Motor leads rise out of a flat housing and must end in a socket that faces the rear. This part turns them and carries the socket. Datum: centre of its footprint on the housing, z up, y rearward.
- Housing: painted, with a flat land 57 mm wide that is bare under the foot. Four M3 screws cross z 5 on a 33 mm square; the rear pair's heads lean outward by 10°.
- Leads leave an 18 mm bush at y 4.5. An earth screw with its lug stands at y -10. Both must be inside.
- A rubber gasket, 36 mm square outside, 29 inside and 1 thick, seals the foot at 0.8.
- Socket: flange 40.6 mm square, four M3 screws at 31.75 pitch, barrel 31.75 across and 8 mm long behind the flange. A rubber gasket 1 thick seals the flange at 0.8, so the barrel reaches 7.2 mm in.
- Height at most 70 mm.
- The part must be earthed through the housing. It takes the pull of plugging and unplugging. IP65.
- 3,000 a year.

Two rooms meet at a right angle, so the part is die cast in A380 between two halves, with one slide from the foot and one from the mouth. The halves part on the middle plane, and the outside drafts away from it.

The upright room is 29 mm square with 3 mm side walls, and takes in bush and earth lug. The mouth is bored to 32.25 mm for the barrel. The whole stands 54 mm high.

The foot is 40 mm square. Its gasket lies in a recess 0.8 mm deep, which sets the squeeze and leaves at least 1.7 mm of bare metal round the edge to stand on the housing. That contact earths the part. Spot faces under the screws stay bare too.

Notches down the column let the screw heads stand inside the foot's outline. The socket's throat hangs over the rear pair, and their 10° lean lets a straight driver pass it. The mouth's M3 threads are blind in a 7 mm flange, so no screw opens a leak.

CAD program (CadQuery, mm):

```python
"""Power elbow."""

from math import copysign, radians, tan
import cadquery as cq


def square_of(pitch):
    return [(x * pitch / 2, y * pitch / 2) for x, y in ((1, 1), (-1, 1), (-1, -1), (1, -1))]


STOCK = 0.5  # on cast faces that are machined
DRAFT = 1.5
PITCH = {2.5: 0.45, 3: 0.5, 4: 0.7, 5: 0.8, 6: 1, 8: 1.25, 16: 1}
TAP_DRILL = {2.5: 2.05, 3: 2.5, 4: 3.3, 5: 4.2, 6: 5, 8: 6.8, 16: 15}
CLEARANCE = {2.5: 2.9, 3: 3.4, 4: 4.5, 6: 6.6, 10: 11}
DRILL_POINT, DRILL_PAST = 140, 2  # degrees; pitches past a blind thread
GASKET_GAP = 0.8
ELBOW_HALF = 17.5
ELBOW_AXIS = 33.5
ELBOW_NOTCH = 11.5
ELBOW_EDGE = 1.8
ELBOW_DRAFT = 1
FOOT_W, FOOT_T, FOOT_PITCH, ELBOW_CORNER, SEAT_DRAFT = 40, 6, 33, 3.5, 0.6
FOOT_SEAT, FOOT_SEAT_D = 5, 7  # bare spot faces for the serrated washers
SCREW_LEAN = 10  # the foot's rear screws lean outward, so that a straight driver passes the hood
MOUTH_W, MOUTH_FROM, MOUTH_TO, MOUTH_EDGE = 41, 20.5, 27.5, 1
MOUTH_PITCH = 31.75
POWER_BARREL_L = 8
ELBOW_ROOM, ELBOW_ROOM_CORNER, ELBOW_ROOF, ELBOW_BORE, ELBOW_CORED = 29, 10.5, 3, 32.25, 31.5
FOOT_GASKET_W, FOOT_GASKET_PLAY = 3.5, 0.2  # it lies in a recess, and the foot round it on the housing's bare land
MOUTH_THREAD_L = 4.7
ELBOW_STOCK = 0.8


def rounded(corners):
    """A polygon; a third number rounds that corner."""
    points = [corner[:2] for corner in corners]
    sketch = cq.Sketch().polygon([*points, points[0]])
    for x, y, radius in (corner for corner in corners if len(corner) == 3):
        sketch = sketch.vertices(cq.selectors.NearestToPointSelector((x, y, 0))).fillet(radius).reset()
    return sketch


def level(z):
    return cq.Workplane("XY", origin=(0, 0, z))


def beyond(origin, normal):
    """A block that fills the far side of a plane."""
    return cq.Workplane(cq.Plane(origin=origin, normal=normal)).rect(200, 200).extrude(100)


def drilled(body, places, diameter, depth):
    for place in places:
        body = body.cut(cq.Workplane(cq.Plane(place)).circle(diameter / 2).extrude(-depth))
    return body


def point_length(diameter):
    return diameter / 2 / tan(radians(DRILL_POINT / 2))


def tapped(body, places, size, depth):
    """Blind threads, with the tap drill's hole beyond them."""
    core_r, floor = TAP_DRILL[size] / 2, depth + DRILL_PAST * PITCH[size]
    hole = (
        cq.Workplane("XZ")
        .polyline([(0, 0), (size / 2, 0), (size / 2, -depth), (core_r, -depth), (core_r, -floor), (0, -floor - point_length(2 * core_r))])
        .close()
        .revolve(360, (0, 0, 0), (0, 1, 0))
    )
    for place in places:
        body = body.cut(cq.Workplane(obj=hole.val().moved(place)))
    return body


def oblong(length, width, corner):
    return cq.Sketch().rect(length, width).vertices().fillet(corner).reset()


FOOT_SEATS = [
    cq.Location((x, y, FOOT_SEAT), (0, 1, 0), copysign(SCREW_LEAN, x) * (y > 0))
    for x, y in square_of(FOOT_PITCH)
]


def elbow_flange(width, pitch, thickness, blend=0):
    """A square flange whose edges and back lean away from the parting; it has this thickness at its screws."""
    half, lean = width / 2, tan(radians(SEAT_DRAFT))
    edge = half - half * tan(radians(ELBOW_DRAFT))
    flange = (
        level(0)
        .placeSketch(rounded([(0, -half), (half, -edge, ELBOW_CORNER), (half, edge, ELBOW_CORNER), (0, half)]))
        .extrude(thickness + 1)
        .cut(beyond((pitch / 2, 0, thickness), (lean, 0, 1)))
    )
    if blend:
        flange = flange.faces(">Z").edges().filter(lambda e: e.Center().x > 0.1).fillet(blend)
    return flange.mirror("YZ", union=True)


def mouth_plane(y):
    return cq.Plane(origin=(0, y, ELBOW_AXIS), xDir=(-1, 0, 0), normal=(0, 1, 0))


def elbow_cores():
    """The rooms that the two slides form: up from the foot, and in from the socket."""
    upright = (
        level(-ELBOW_STOCK)
        .placeSketch(oblong(ELBOW_ROOM, ELBOW_ROOM, ELBOW_ROOM_CORNER))
        .extrude(ELBOW_AXIS + ELBOW_HALF - ELBOW_ROOF + ELBOW_STOCK, taper=DRAFT)
    )
    lying = (
        cq.Workplane("XZ", origin=(0, MOUTH_TO + STOCK, ELBOW_AXIS))
        .circle(ELBOW_CORED / 2)
        .extrude(MOUTH_TO, taper=5.5)
    )
    return upright, lying


def elbow_casting():
    lean, half, notch = tan(radians(ELBOW_DRAFT)), ELBOW_HALF, ELBOW_NOTCH
    front = [(0, -half), (notch, notch * lean - half, 2), (notch, -notch - 0.1, 3.5), (half, -notch, 2)]
    rear = [(x, -y, *radius) for x, y, *radius in front[::-1]]
    # Half of the hood, the fluted column and the round throat
    hood = (
        level(ELBOW_AXIS)
        .placeSketch(rounded([*front, (half, MOUTH_FROM + 1), (0, MOUTH_FROM + 1)]))
        .extrude(half + 1)
        .cut(beyond((0, 0, ELBOW_AXIS + half + 0.5), (lean, 0, 1)))
        .faces(">Z")
        .edges()
        .filter(lambda e: e.Center().x > 0.1 and e.Center().y < MOUTH_FROM)
        .fillet(ELBOW_EDGE)
    )
    column = level(1).placeSketch(rounded([*front, *rear])).extrude(ELBOW_AXIS - 1)
    throat = (
        level(ELBOW_AXIS)
        .rect(half, MOUTH_FROM + 1, centered=False)
        .revolve(90, (0, 0, 0), (0, 1, 0))
    )
    foot = elbow_flange(FOOT_W, FOOT_PITCH, FOOT_T + ELBOW_STOCK).translate((0, 0, -ELBOW_STOCK))
    mouth = (
        elbow_flange(MOUTH_W, MOUTH_PITCH, MOUTH_TO + STOCK - MOUTH_FROM, MOUTH_EDGE)
        .rotate((0, 0, 0), (1, 0, 0), 90)
        .translate((0, MOUTH_TO + STOCK, ELBOW_AXIS))
    )
    upright, lying = elbow_cores()
    return (
        hood.union(column)
        .union(throat)
        .mirror("YZ", union=True)
        .union(foot)
        .union(mouth)
        .cut(upright)
        .cut(lying)
    )


def round_the_room(margin):
    """Side, side and corner radius of the elbow's room, grown by this margin."""
    return ELBOW_ROOM + 2 * margin, ELBOW_ROOM + 2 * margin, ELBOW_ROOM_CORNER + margin


elbow = (
    elbow_casting()
    .cut(beyond((0, 0, 0), (0, 0, -1)))
    .cut(beyond((0, MOUTH_TO, ELBOW_AXIS), (0, 1, 0)))
    .cut(level(0).placeSketch(oblong(*round_the_room(FOOT_GASKET_W + FOOT_GASKET_PLAY))).extrude(GASKET_GAP))
)
elbow = drilled(elbow, [place * cq.Location((0, 0, FOOT_T)) for place in FOOT_SEATS], FOOT_SEAT_D, FOOT_T)
elbow = drilled(elbow, FOOT_SEATS, CLEARANCE[3], FOOT_T)
mouth_face = mouth_plane(MOUTH_TO).location
elbow = drilled(elbow, [mouth_face], ELBOW_BORE, POWER_BARREL_L)
elbow = tapped(elbow, [mouth_face * cq.Location((x, y, 0)) for x, y in square_of(MOUTH_PITCH)], 3, MOUTH_THREAD_L)

result = elbow
```
